This part shows the tilt of a small rotary table's body, 0 to 90 degrees. It also forms the outer jaw of the tilt clamp: it turns with the body against the outside of a fixed lug.

Datum: the tilt axis, with the body level; angles go up from the horizontal towards the rear.
- Pivot shaft: 11 mm, ending 2 mm outside the lug.
- Clamp screw: M8, at 28 mm radius and -3 degrees, pressing through a 14 mm washer with up to 5 kN.
- Dowel from the body: 4 mm, at 14 mm radius and 0 degrees. It alone sets the angle.
- Fixed pointer: read on the line at 69 degrees. Its underside is 36 mm above the axis.
- The body travels to 91 degrees.
- Readable by eye within 1 degree, in oil and swarf.
- 1,500 a year.

Since the piece is both dial and clamping plate, it is cut from 2 mm stainless 304. That ends flush with the shaft, and wear cannot rub off a coating.

The pointer limits the radius: on the 69 degree line its underside is 36 / sin 69 = 38.6 mm from the axis. I take 37 mm, where one degree is 0.65 mm and can be split by eye.

Only 90 degrees are read, so the plate is a sector of 93 degrees closing round a 10 mm radius hub, not a full disc. Zero lies at 69 degrees, under the pointer when level.

The dowel's hole is 4 mm and the shaft's 11 mm. The clamp's is 8.4 mm, so the screw does not fight the dowel for position. The 91 lines are engraved 0.3 mm deep in three lengths, 1, 1.5 and 2 mm, for ones, fives and tens. The clamp's washer limits them: at 70 degrees it reaches 34.9 mm from the axis, and would hide 1.4 mm of a 3.5 mm line that started at 33.5 mm. The 2.1 mm left would be shorter than what showed of a 2.5 mm line at 75 degrees, so the 70 would pass for a five. At 2 mm the tens start at 35 mm, and every line shows in full.

The part in build123d (millimetres):

```python
"""Tilt scale."""

from math import cos, radians, sin
from build123d import *

PIVOT_D = 11
CLAMP_R = 28
CLAMP_ANGLE = -3
SCALE_PIN_R = 14
SCALE_PIN_D = 4
ENGRAVE = 0.3
SCALE_R, SCALE_T, SCALE_HUB, SCALE_ZERO, SCALE_MARGIN, SCALE_HOLE = 37, 2, 10, 69, 1.5, 8.4
CUT = Mode.SUBTRACT


def polar(r, angle):
    return r * cos(radians(angle)), r * sin(radians(angle))


SCALE_LINES = [(SCALE_ZERO - k, 2 if k % 10 == 0 else 1.5 if k % 5 == 0 else 1) for k in range(91)]  # short enough to clear the clamp's washer
SCALE_FROM, SCALE_TO = SCALE_ZERO - 90 - SCALE_MARGIN, SCALE_ZERO + SCALE_MARGIN

with BuildPart() as plate:
    with BuildSketch():
        with BuildLine():
            rim = CenterArc((0, 0), SCALE_R, SCALE_FROM, SCALE_TO - SCALE_FROM)
            hub = CenterArc((0, 0), SCALE_HUB, SCALE_TO + 75, SCALE_FROM - SCALE_TO + 210)
            Line(rim @ 1, hub @ 0)
            Line(hub @ 1, rim @ 0)
        make_face()
        Circle(PIVOT_D / 2, mode=CUT)
        with Locations(polar(CLAMP_R, CLAMP_ANGLE)):
            Circle(SCALE_HOLE / 2, mode=CUT)
        with Locations((SCALE_PIN_R, 0)):
            Circle(SCALE_PIN_D / 2, mode=CUT)
    extrude(amount=SCALE_T)
    add([Rot(0, 0, angle) * Solid.make_box(length + 1, 0.16, ENGRAVE, Plane((SCALE_R - length, -0.08, SCALE_T - ENGRAVE))) for angle, length in SCALE_LINES], mode=CUT)

result = plate.part
```
